- Keeps most of the dust out of the gap between a robot's lift carriage and its column, where guide blocks and a rack run. One goes on each side.
- Carriage edge: 30 mm thick and 500 mm high, from 105 mm below the pinion's axis to 395 mm above it. Depths count back from the carriage's front face.
- Three M5 threads along that edge, 15 mm deep from the front, at heights -20, 130 and 300 mm.
- The column's front wall begins 115 mm back and is as wide as the carriage, so nothing may run past it.
- Comes off for greasing and to reach a thread in the carriage's edge.
- Moves with the carriage at 625 mm/s; no other load.
- Two per robot, 120 a year.

A flat plate does this job: carriage and column are equally wide, so a sheet lying on the carriage's edge covers most of the gap. It is 2 mm mild steel, laser-cut and painted, with no bend. Being flat, the same piece fits left and right.

It runs the carriage's full 500 mm height and is 84 mm deep, which leaves 31 mm to the column's front wall. Nothing touches while the carriage runs.

The three 5.5 mm holes sit in line near the front edge, because the carriage is the only thing there to screw to. The 54 mm behind the carriage's edge stands free, and 2 mm sheet is stiff enough for that. A 14 mm sight hole lies 40 mm back and 56 mm above the pinion's axis.

The part in build123d (millimetres):

```python
"""Side cover."""

from build123d import *

DOWN = (Align.CENTER, Align.CENTER, Align.MAX)
CUT = Mode.SUBTRACT


def on_x(points, x, way=1):
    return [Plane((x, y, z), x_dir=(0, 1, 0), z_dir=(way, 0, 0)).location for y, z in points]


CLEAR = {3: 3.4, 4: 4.5, 5: 5.5, 6: 6.6, 8: 9, 10: 11, 12: 13.5, 16: 17.5, 20: 22}
CARRIAGE_LOW = -105
CARRIAGE_HIGH = 395
CARRIAGE_T = 30
SIDE_COVER_D, SIDE_COVER_T, SIDE_SCREWS = 84, 2, [(CARRIAGE_T / 2, z) for z in (-20, 130, 300)]
SIGHT_HOLE, SIGHT_HOLE_AT = 14, (40, 56)


def drilled(places, d, depth):
    with Locations(*places):
        Cylinder(d / 2, depth, align=DOWN, mode=CUT)


with BuildPart() as cover:
    with BuildSketch(Plane.YZ):
        with Locations((SIDE_COVER_D / 2, (CARRIAGE_LOW + CARRIAGE_HIGH) / 2)):
            RectangleRounded(SIDE_COVER_D, CARRIAGE_HIGH - CARRIAGE_LOW, 2)
    extrude(amount=SIDE_COVER_T)
    drilled(on_x(SIDE_SCREWS, SIDE_COVER_T), CLEAR[5], SIDE_COVER_T)
    drilled(on_x([SIGHT_HOLE_AT], SIDE_COVER_T), SIGHT_HOLE, SIDE_COVER_T)

result = cover.part
```
